We need the drive-end cover of a hydraulic gear pump: 4,000 a year. It carries the pump, two bushes and the shaft seal.

Datum: joint face; gear axes at (0, ±16), drive below, suction at -x.

- Bushes: 22 mm outside, 25 long, 2.5 proud. The idler's journal reaches 23.4 deep; the 20 mm drive shaft passes through. An 8 mm bore right through the idler joins its well to suction at the pump's other end.
- Shaft seal 20 x 35 x 7 and DIN 472 circlip, fitted from outside.
- Pad: pilot 82.50 to 82.55 x 6.35 on the drive axis; M10 bolts at 106.4 centres, level with it.
- M10 tie bolts at (±27.5, ±35), reaching 23.5 deep.
- Dowels: 8 mm at (29.5, ±22), 14.5 deep; 6 mm at (16.5, ±39), 12 deep.
- Gear bores: 38.06 mm, on the gear axes. Outlet space: 15 mm wide at (21, 0).
- Suction space: 20 mm wide at (-21, 0). The shaft seal must see suction pressure.
- Face seals: a 2 mm cord round the chamber; a seal 3 high, 2.7 wide with its strip, round the bushes. This one presses on the side plate, whose back lies 0.06 off the joint face; the bushes stand into the plate.

Loads: 76 kN off the joint, 12.8 kN a bush toward -x. Hydraulic oil, to 80 °C.

The cover must join a standard pad to two heavily loaded bushes at low mass. I choose A356, gravity die cast and heat treated to T6; 4,000 a year pays for the die, and cored pockets round the seal hub save metal.

Along the drive axis the depth adds up: 22.5 mm of bush seat, 6.5 of shaft passage, 4 of drained room and 12 of seal seat make 45 mm. Pilot and seal seat are turned from the flange side. The bush seats end on shoulders, so each bush stops 2.5 mm proud.

The flange is 12.5 mm thick, with open slots for the M10 bolts. The lower tie bolts enter blind threads 26 mm deep; the upper threads run right through the 24 mm block.

The 2 mm cord lies in a 1.5 mm groove, squeezed by 25 per cent. The bush seal gets a groove 4 wide and 2.4 deep. A 4 mm drilling joins the suction space to the room behind the shaft seal, so the lip isn't loaded by outlet pressure.

The model, in FreeCAD:

```python
"""Front cover."""

import math
import FreeCAD as App
import Part
from FreeCAD import Vector

MODULE = 3
TEETH = 10
SHIFT = 0.4
CENTRES = 32
TIP_CUT = 0.2
GEAR_D = MODULE * (TEETH + 2 + 2 * SHIFT) - 2 * TIP_CUT
AXES = [(0, -CENTRES / 2), (0, CENTRES / 2)]
DRIVE, IDLER = AXES
BODY_L = 46
BODY_W = 84
SIDE_CROWN = 240
CORNER_R = 12
BOLT_X = 27.5
BOLT_Y = 35
BOLT_D = 10
BOLT_DIMPLE = 11.5
BOLTS = [(sx * BOLT_X, sy * BOLT_Y) for sy in (-1, 1) for sx in (-1, 1)]
TAP_DRILL, BLIND_THREAD, BLIND_DEPTH = 8.5, 26, 30  # the lower bolt holes
CHAMBER_D = GEAR_D + 0.06
PASSAGE_X, INLET_D, OUTLET_D = 21, 20, 15
DOWEL_D, DOWEL_L, DOWELS = 8, 75, [(29.5, side * 22) for side in (-1, 1)]  # on the outlet side, where the body's thrust of 16 kN a joint arises
SMALL_DOWEL_D, SMALL_DOWEL_L, SMALL_DOWELS = 6, 70, [(16.5, side * 39) for side in (-1, 1)]  # they carry half as much, and stand 1.5 diameters from the front cover's edge
DOWEL_SLIP = 0.03
DOWEL_ROOM = 0.5
DOWEL_HOLES = [(d, (length - BODY_L) / 2 + DOWEL_ROOM, places) for d, length, places in ((DOWEL_D, DOWEL_L, DOWELS), (SMALL_DOWEL_D, SMALL_DOWEL_L, SMALL_DOWELS))]  # diameter, depth in a cover, places
BUSH_OD = 22
BUSH_L = 25
BUSH_OUT, WELL_D, WELL_DEPTH, WELL_LEAD, WELL_CORE = 2.5, 20.8, 27, 0.4, 20
SEAT_DEPTH = BUSH_L - BUSH_OUT  # pressed home on this shoulder, each bush stands into the side plate
RING_X = -1
RING_R = 23
RING_OFF = 3
RING_GROOVE_W = 2.7
RING_GROOVE_DEPTH = 1.5
BALANCE_W, BALANCE_DEPTH, LEG_X, LEG_Y, BRIDGE_X = 4, 2.4, -21, 16.5, -5  # the zone that it seals presses the plate on 1.1 times as hard as the teeth push it off
DRAIN_D = 4  # the drilling from the suction space to the room behind the shaft seal
STOCK = 1.5
DRAFT = 1
CORE_DRAFT = 2
FRONT_L, BLOCK_L, BLOCK_H, BLOCK_CROWN, BLOCK_EDGE, NECK_FILLET = 45, 24, 99.5, 150, 3, 4
PILOT_D, PILOT_L, PILOT_CHAMFER, MOUNT_CENTRES, SLOT_W = 82.53, 6.35, 1, 106.4, 12.4
FLANGE_T, FLANGE_R, FLANGE_SPAN, EAR_SLOPE, EAR_R, EAR_TIP_R, EAR_FILLET = 12.5, 48, 126, 34, 8, 3, 1.5  # the fillet behind the ears leaves room for M10 washers
EAR_DROP, EAR_UNDER_SLOPE, EAR_ROOT_R = 17.5, 8, 12
RIB_W, RIB_FOOT, RIB_SLOPE, RIB_EDGE = 7, 11, 28, 1.5
DRESSED, DRESSED_L = 0.6, 26  # the band on top of the block where the gate is taken off
RECESS_R, LOBE_R, LOBE_AT = 36.8, 4.6, 37.9
HUB_R, SPOKE_W, WEB_ANGLE, WEB_W, LEDGE = 21.3, 3.2, 51, 11.5, 0.9
SECTOR_X, SECTOR_Y, SECTOR_FLARE, SECTOR_DROP = 17, 21, 50, 3  # the solid sector over the idler's well
BOSS_Y, BOSS_R, BOSS_H, BOLT_WALL_R = -22.5, 9.5, 4, 7.5  # over the lower tie bolts, from the drive axis
POCKET_DEPTH, PIT_DEPTH, PIT_X, POCKET_R = 10, 22, 31, 3.5
MARK_DEPTH, SPOKE_MARK_X, SPOKE_MARK_D, BLOCK_MARK_X, BLOCK_MARK_Y, BLOCK_MARK_D = 0.2, 28, 3, 17, 38.5, 8  # ejector marks
SEAL_OD = 35
SEAL_LEAD = 0.8
SEAL_SEAT = 12
CLIP_EDGE = 3
CLIP_GROOVE_D = 37
CLIP_GROOVE_W = 1.6
SUMP_D, SUMP_DEPTH = 31, 16  # drained room behind the shaft seal

ORIGIN, Z = Vector(0, 0, 0), Vector(0, 0, 1)


def tan(degrees):
    return math.tan(math.radians(degrees))


def polar(r, degrees):
    return Vector(r * math.cos(math.radians(degrees)), r * math.sin(math.radians(degrees)), 0)


def clean(shape):
    """The shape with its faces merged where they share a surface."""
    merger = Part.ShapeUpgrade.UnifySameDomain(shape)
    merger.build()
    return merger.shape()


def loop(start, *steps):
    """A closed outline: a step of one point is a line to it, a step of two an arc through the first to the second."""
    edges, here = [], Vector(*start)
    for step in (*steps, [start]):
        points = [here] + [Vector(*p) for p in step]
        if (points[-1] - here).Length > 1e-6:
            curve = Part.Arc(*points) if len(step) == 2 else Part.LineSegment(*points)
            edges.append(curve.toShape())
        here = points[-1]
    return Part.Wire(edges)


def prism(wire, height):
    return Part.Face(wire).extrude(Vector(0, 0, height))


def turned(points):
    """A profile of radii and heights, turned about the z axis."""
    corners = [Vector(r, 0, z) for r, z in points]
    return Part.Face(Part.makePolygon(corners + corners[:1])).revolve(ORIGIN, Z, 360)


def edges_at(shape, z):
    """The edges whose middle lies at height z."""
    return [e for e in shape.Edges if abs(e.CenterOfMass.z - z) < 1e-5]


def inner_edges(shape):
    """The edges round the openings in the shape's faces."""
    return [e for f in shape.Faces for w in f.Wires if not w.isSame(f.OuterWire) for e in w.Edges]


def outline(plate):
    """The outline of a plate's top."""
    return max(plate.Faces, key=lambda f: f.CenterOfMass.z).OuterWire


def drilled(d, depth, angle=140):
    """A drilled hole along +z, with the drill's point."""
    return turned([(0, 0), (d / 2, 0), (d / 2, depth), (0, depth + d / 2 / tan(angle / 2))])


def drafted(wire, z0, z1, angle=DRAFT, edge=0):
    """An outline at height z0, drawn out to z1 and narrowing on the way; edge rounds its far end."""
    far = wire.makeOffset2D(-abs(z1 - z0) * tan(angle)).Wires[0]
    solid = Part.makeLoft([wire.translated(Vector(0, 0, z0)), far.translated(Vector(0, 0, z1))], True, True)
    return solid.makeFillet(edge, edges_at(solid, z1)) if edge else solid


def drafted_disc(d, z0, z1, angle=DRAFT, edge=0):
    """The same for a round outline."""
    height, way = abs(z1 - z0), 1 if z1 > z0 else -1
    cone = Part.makeCone(d / 2, d / 2 - height * tan(angle), height, Vector(0, 0, z0), Vector(0, 0, way))
    return cone.makeFillet(edge, edges_at(cone, z1)) if edge else cone


def barrel(height, crown):
    """The housing's section: four crowned sides with round corners."""
    top, flank = Vector(0, height / 2 - crown, 0), Vector(BODY_W / 2 - SIDE_CROWN, 0, 0)  # centres of the crowns
    top_r, flank_r = crown - CORNER_R, SIDE_CROWN - CORNER_R
    span = flank - top
    way = span * (1 / span.Length)
    along = (top_r**2 - flank_r**2 + span.Length**2) / (2 * span.Length)
    corner = top + way * along + Vector(way.y, -way.x, 0) * math.sqrt(top_r**2 - along**2)
    a = top + (corner - top) * (crown / top_r)
    b = flank + (corner - flank) * (SIDE_CROWN / flank_r)
    m = corner + (a + b - corner * 2).normalize() * CORNER_R
    return loop(
        (-a.x, a.y),
        [(0, height / 2), (a.x, a.y)],
        [(m.x, m.y), (b.x, b.y)],
        [(BODY_W / 2, 0), (b.x, -b.y)],
        [(m.x, -m.y), (a.x, -a.y)],
        [(0, -height / 2), (-a.x, -a.y)],
        [(-m.x, -m.y), (-b.x, -b.y)],
        [(-BODY_W / 2, 0), (-b.x, b.y)],
        [(-m.x, m.y), (-a.x, a.y)],
    )


def ring_line(grow=0):
    """The line of the body ring, round bores and passages."""
    top, sides = Vector(RING_X, CENTRES / 2, 0), []
    for side, d in ((-1, INLET_D), (1, OUTLET_D)):
        centre, r = Vector(side * PASSAGE_X, 0, 0), d / 2 + RING_OFF
        span = top - centre
        way = polar(1, math.degrees(math.atan2(span.y, span.x) - side * math.acos((r - RING_R) / span.Length)))
        sides.append((top + way * (RING_R + grow), centre + way * (r + grow), centre.x + side * (r + grow)))
    (a, b, left), (p, q, right) = sides
    crest = top.y + RING_R + grow
    return loop(
        (a.x, a.y),
        [(b.x, b.y)],
        [(left, 0), (b.x, -b.y)],
        [(a.x, -a.y)],
        [(top.x, -crest), (p.x, -p.y)],
        [(q.x, -q.y)],
        [(right, 0), (q.x, q.y)],
        [(p.x, p.y)],
        [(top.x, crest), (a.x, a.y)],
    )


def balance_corners(out):
    """Where the balance seal's line meets the idler's bush: at the leg, and at the bridge between the bushes."""
    r, x, y = BUSH_OD / 2 + out, BRIDGE_X + out, LEG_Y + out
    return (-math.sqrt(r**2 - (y - IDLER[1]) ** 2), y), (x, IDLER[1] - math.sqrt(r**2 - x**2))


def balance_line(out):
    """The 3-shaped line of the balance seal, moved out from its low-pressure wall and closed between the ends of its legs."""
    leg, bridge = balance_corners(out)
    far = BUSH_OD / 2 + out
    return loop(
        (LEG_X, leg[1]),
        [leg],
        [(far, IDLER[1]), bridge],
        [(bridge[0], -bridge[1])],
        [(far, -IDLER[1]), (leg[0], -leg[1])],
        [(LEG_X, -leg[1])],
    )


def joint_cuts():
    """What is machined into the joint face."""
    cuts = [Part.makeBox(200, 200, STOCK, Vector(-100, -100, -STOCK))]
    for x, y in AXES:
        cuts.append(Part.makeCylinder(WELL_D / 2, WELL_DEPTH, Vector(x, y, 0)))
        cuts.append(Part.makeCylinder(BUSH_OD / 2, SEAT_DEPTH, Vector(x, y, 0)))
        cuts.append(Part.makeCone(BUSH_OD / 2 + WELL_LEAD, BUSH_OD / 2, WELL_LEAD, Vector(x, y, 0)))
    for d, depth, places in DOWEL_HOLES:
        for x, y in places:
            cuts.append(drilled(d + DOWEL_SLIP, depth).translated(Vector(x, y, 0)))
    ring = prism(ring_line(RING_GROOVE_W / 2), RING_GROOVE_DEPTH)
    cuts.append(ring.cut(prism(ring_line(-RING_GROOVE_W / 2), RING_GROOVE_DEPTH)))
    cuts.append(prism(balance_line(BALANCE_W), BALANCE_DEPTH).cut(prism(balance_line(0), BALANCE_DEPTH)))
    for side in (-1, 1):
        end = Vector(LEG_X, side * (LEG_Y + BALANCE_W / 2), 0)
        cuts.append(Part.makeCylinder(BALANCE_W / 2, BALANCE_DEPTH, end))
    return cuts


def core_pin(d, depth):
    """A cored hole in a joint face."""
    return drafted_disc(d, -STOCK, depth, CORE_DRAFT, 3)


def flange_plate():
    """A disc with two ears, whose upper edges run tangent to it."""
    touch = polar(FLANGE_R, 90 - EAR_SLOPE)
    x = FLANGE_SPAN / 2
    y = touch.y - (x - touch.x) * tan(EAR_SLOPE)
    under = (EAR_DROP + x * tan(EAR_UNDER_SLOPE)) * math.cos(math.radians(EAR_UNDER_SLOPE))  # from the axis to the ears' lower edges
    root = polar(FLANGE_R, EAR_UNDER_SLOPE - 90 + math.degrees(math.acos(under / FLANGE_R)))
    flange = prism(
        loop(
            (touch.x, touch.y),
            [(x, y)],
            [(x, -EAR_DROP)],
            [(root.x, root.y)],
            [(0, -FLANGE_R), (-root.x, root.y)],
            [(-x, -EAR_DROP)],
            [(-x, y)],
            [(-touch.x, touch.y)],
            [(0, FLANGE_R), (touch.x, touch.y)],
        ),
        -1,
    )
    flange = flange.makeFillet(EAR_R, [e for e in edges_at(flange, -0.5) if abs(e.CenterOfMass.x) > x - 1e-3])
    return flange.makeFillet(EAR_ROOT_R, [e for e in edges_at(flange, -0.5) if e.CenterOfMass.y < root.y + 1e-3])


def on_slab(shape, z, way, radius):
    """A shape that stands on a wide slab, with a fillet round its foot; the slab lies above z or below it."""
    slab = Part.makeBox(200, 200, 60, Vector(-100, -100, z + way * 30 - 30))
    both = shape.fuse(slab)
    return both.makeFillet(radius, inner_edges(both))


def front_shell():
    """The outside of the front casting: bolt block, neck, rib and flange."""
    back, top = FRONT_L - FLANGE_T, FRONT_L + STOCK
    drive = Vector(*DRIVE, 0)
    plate = flange_plate()
    flange = drafted(outline(plate), BLOCK_L, top).translated(drive)
    half, tip = RIB_W / 2, 0.75 * BLOCK_H
    rib = prism(loop((half, 0), [(half, tip)], [(0, tip + half), (-half, tip)], [(-half, 0)]), -1)
    ribbed = clean(plate.fuse(rib))
    neck = [
        e for e in edges_at(ribbed, -0.5)
        if abs(e.CenterOfMass.x) < RIB_W and 0 < e.CenterOfMass.y < FLANGE_R
    ]
    ribbed = ribbed.makeFillet(NECK_FILLET + 1, neck)

    body = on_slab(drafted(outline(ribbed), BLOCK_L, top).translated(drive), BLOCK_L, -1, NECK_FILLET)
    above = Part.makeBox(400, 400, 200, Vector(-200, -200, 0)).rotated(ORIGIN, Vector(1, 0, 0), -RIB_SLOPE)
    body = clean(body.cut(above.translated(Vector(0, FLANGE_R - CENTRES / 2, FRONT_L - RIB_FOOT))))
    normal = Vector(0, tan(RIB_SLOPE), 1)
    slopes = [f for f in body.Faces if isinstance(f.Surface, Part.Plane) and f.Surface.Axis.cross(normal).Length < 1e-5]
    rim = [e for f in slopes for e in f.Edges if 0 < e.CenterOfMass.y < BLOCK_H / 2 - BLOCK_EDGE / 2]
    body = body.makeFillet(RIB_EDGE, rim)
    body = clean(body.fuse(on_slab(flange, BLOCK_L, -1, NECK_FILLET)))
    block = on_slab(drafted(barrel(BLOCK_H, BLOCK_CROWN), back, -STOCK), back, 1, EAR_FILLET)

    # round the edges where the two skins cross
    skins = [shape.Shells[0] for shape in (body, block)]

    def crossing(edge):
        point = Part.Vertex(edge.valueAt((edge.FirstParameter + edge.LastParameter) / 2))
        return all(skin.distToShape(point)[0] < 1e-3 for skin in skins)

    shell = clean(body.common(block))
    return shell.makeFillet(BLOCK_EDGE, [e for e in shell.Edges if crossing(e)])


def disc(r, x=0, y=0):
    return Part.Face(Part.Wire(Part.makeCircle(r, Vector(x, y, 0))))


def bar(length, width, x=0, y=0, angle=0):
    """A flat rectangle about its centre."""
    plane = Part.makePlane(length, width, Vector(-length / 2, -width / 2, 0))
    return plane.rotated(ORIGIN, Z, angle).translated(Vector(x, y, 0))


def pocket_outlines(radius, inset, flared=False, pit=False):
    """The outlines of the pockets round the seal hub, without the slivers and sharp corners that a core can't form.

    They are drawn radius too small, then grown by it; flared leaves out the solid sector, pit also the bolt walls.
    """
    d = radius + inset
    walls = [disc(HUB_R + d), bar(2 * RECESS_R, SPOKE_W + 2 * d)]
    walls += [disc(LOBE_R + d, LOBE_AT).rotated(ORIGIN, Z, 30 + 60 * i) for i in range(6)]
    for side in (-1, 1):
        walls.append(disc(BOSS_R + d, side * BOLT_X, BOSS_Y))
        angle = -90 + side * WEB_ANGLE
        middle = polar((BOLT_X + 2) / 2, angle)
        walls.append(bar(BOLT_X + 2, WEB_W + 2 * d, middle.x, middle.y, angle))
    if flared:
        x, y = SECTOR_X + d, SECTOR_Y - d * tan((90 - SECTOR_FLARE) / 2)
        flare = polar(RECESS_R, SECTOR_FLARE)
        half = [(x, 0), (x, y), (x + flare.x, y + flare.y)]
        sector = half + [(0, 2 * RECESS_R)] + [(-px, py) for px, py in reversed(half)] + half[:1]
        walls.append(Part.Face(Part.makePolygon([Vector(px, py, 0) for px, py in sector])))
    core = disc(RECESS_R - d)
    for wall in walls:
        core = core.cut(wall)
    if pit:
        core = core.common(bar(2 * (PIT_X - d), 2 * RECESS_R, 0, BOSS_Y + BOSS_R + d + RECESS_R))
        for x, y in BOLTS[:2]:
            core = core.cut(disc(BOLT_WALL_R + d, x, y - DRIVE[1]))
    return [wire for f in core.Faces for wire in f.OuterWire.makeOffset2D(radius).Wires]


def front_hollows():
    """The recess in the pilot, with the pockets round the seal hub; drawn about the drive axis."""
    hollows = drafted_disc(2 * RECESS_R, PILOT_L + STOCK, 0, CORE_DRAFT)
    lobe = drafted_disc(2 * LOBE_R, PILOT_L + STOCK, 0, -CORE_DRAFT).translated(Vector(LOBE_AT, 0, 0))
    for i in range(6):
        hollows = hollows.cut(lobe.rotated(ORIGIN, Z, 30 + 60 * i))
    for w in pocket_outlines(POCKET_R, LEDGE):
        depth = SECTOR_DROP if w.CenterOfMass.y > 0 else POCKET_DEPTH
        hollows = hollows.fuse(drafted(w, 0, -depth, CORE_DRAFT, 1.5))
    hollows = hollows.makeFillet(0.6, inner_edges(hollows))
    for w in pocket_outlines(POCKET_R, LEDGE + 0.2, flared=True):
        if w.CenterOfMass.y > 0:
            hollows = hollows.fuse(drafted(w, -1, -POCKET_DEPTH, CORE_DRAFT, 1.5))
    for w in pocket_outlines(2, LEDGE + 0.6, flared=True, pit=True):
        hollows = hollows.fuse(drafted(w, 0, -PIT_DEPTH, CORE_DRAFT, 1))
    for side in (-1, 1):
        boss = drafted_disc(2 * BOSS_R, 0, BOSS_H, CORE_DRAFT, 1)
        hollows = hollows.cut(boss.translated(Vector(side * BOLT_X, BOSS_Y, 0)))
    return hollows


def front_casting():
    mount = Vector(*DRIVE, FRONT_L)
    inner, lip, half = MOUNT_CENTRES / 2, FLANGE_SPAN / 2, SLOT_W / 2
    bulge = EAR_TIP_R * (1 - math.sqrt(0.5))
    slot = loop(
        (inner, -half),
        [(inner - half, 0), (inner, half)],
        [(lip - EAR_TIP_R, half)],
        [(lip - bulge, half + bulge), (lip, half + EAR_TIP_R)],
        [(lip, SLOT_W)],
        [(lip + 3 * SLOT_W, SLOT_W)],
        [(lip + 3 * SLOT_W, -SLOT_W)],
        [(lip, -SLOT_W)],
        [(lip, -half - EAR_TIP_R)],
        [(lip - bulge, -half - bulge), (lip - EAR_TIP_R, -half)],
    )
    slot = drafted(slot, STOCK, -FLANGE_T - 1)

    casting = front_shell().fuse(drafted_disc(PILOT_D + 2 * STOCK, 0, PILOT_L + STOCK).translated(mount))
    casting = casting.cut(front_hollows().translated(mount))
    casting = casting.cut(drafted_disc(SEAL_OD - 2 * STOCK, 0, -SEAL_SEAT + STOCK, CORE_DRAFT, 3).translated(mount))
    for angle in (0, 180):
        casting = casting.cut(slot.rotated(ORIGIN, Z, angle).translated(mount))
    for side in (-1, 1):
        spoke_mark = mount + Vector(side * SPOKE_MARK_X, 0, -MARK_DEPTH)
        casting = casting.cut(Part.makeCylinder(SPOKE_MARK_D / 2, MARK_DEPTH, spoke_mark))
        block_mark = Vector(side * BLOCK_MARK_X, BLOCK_MARK_Y, BLOCK_L - MARK_DEPTH)
        casting = casting.cut(Part.makeCylinder(BLOCK_MARK_D / 2, MARK_DEPTH, block_mark))
    for x, y in BOLTS[2:]:
        casting = casting.cut(drafted_disc(BOLT_DIMPLE, BLOCK_L, BLOCK_L - 1, 30).translated(Vector(x, y, 0)))
    for x, y in AXES:
        casting = casting.cut(core_pin(WELL_CORE, WELL_DEPTH - STOCK).translated(Vector(x, y, 0)))
    return casting


def front_drain():
    """Mouth, direction and length of the drilling from the suction space to the room behind the shaft seal."""
    drive = Vector(*DRIVE, 0)
    toward = (Vector(-PASSAGE_X, 0, 0) - drive).normalize()
    mouth = drive + toward * (CHAMBER_D / 2 + 1)
    way = Vector(*DRIVE, FRONT_L - SUMP_DEPTH + 2) + toward * (SUMP_D / 2 - 0.5) - mouth
    return mouth, way * (1 / way.Length), way.Length


r, seat, groove = PILOT_D / 2, SEAL_OD / 2, -CLIP_EDGE - CLIP_GROOVE_W
mount = Vector(*DRIVE, FRONT_L)
cover = front_casting()

# mounting face and pilot
cover = cover.cut(
    turned([
        (r, 0), (FLANGE_SPAN, 0), (FLANGE_SPAN, 2 * PILOT_L), (seat, 2 * PILOT_L), (seat, PILOT_L),
        (r - PILOT_CHAMFER, PILOT_L), (r, PILOT_L - PILOT_CHAMFER),
    ]).translated(mount)
)

# seal seat, circlip groove, sump and shaft passage
cover = cover.cut(
    turned([
        (0, 0), (0, -FRONT_L / 2), (WELL_D / 2, -FRONT_L / 2), (WELL_D / 2, -SUMP_DEPTH), (SUMP_D / 2, -SUMP_DEPTH), (SUMP_D / 2, -SEAL_SEAT),
        (seat, -SEAL_SEAT), (seat, groove), (CLIP_GROOVE_D / 2, groove), (CLIP_GROOVE_D / 2, -CLIP_EDGE), (seat, -CLIP_EDGE), (seat, -SEAL_LEAD),
        (seat + SEAL_LEAD * tan(20), 0),
    ]).translated(mount)
)

dressing = Part.makeBox(BODY_W, BOLT_Y, DRESSED_L, Vector(-BODY_W / 2, BOLT_Y, 0))
dressing = dressing.cut(
    Part.makeCylinder(BLOCK_CROWN - DRESSED, DRESSED_L, Vector(0, BLOCK_H / 2 - BLOCK_CROWN, 0))
)
cover = cover.cut(dressing)
for tool in joint_cuts():
    cover = cover.cut(tool)
cover = clean(cover)

for x, y in BOLTS[:2]:
    cover = cover.cut(drilled(TAP_DRILL, BLIND_DEPTH).translated(Vector(x, y, 0)))
    cover = cover.cut(Part.makeCylinder(BOLT_D / 2, BLIND_THREAD, Vector(x, y, 0)))
for x, y in BOLTS[2:]:
    cover = cover.cut(Part.makeCylinder(BOLT_D / 2, BLOCK_L, Vector(x, y, 0)))

mouth, way, length = front_drain()
drain = drilled(DRAIN_D, length + 1, 118)
drain.Placement = App.Placement(mouth - way, App.Rotation(Z, way))
cover = cover.cut(drain)

result = clean(cover)
Part.show(result)
```
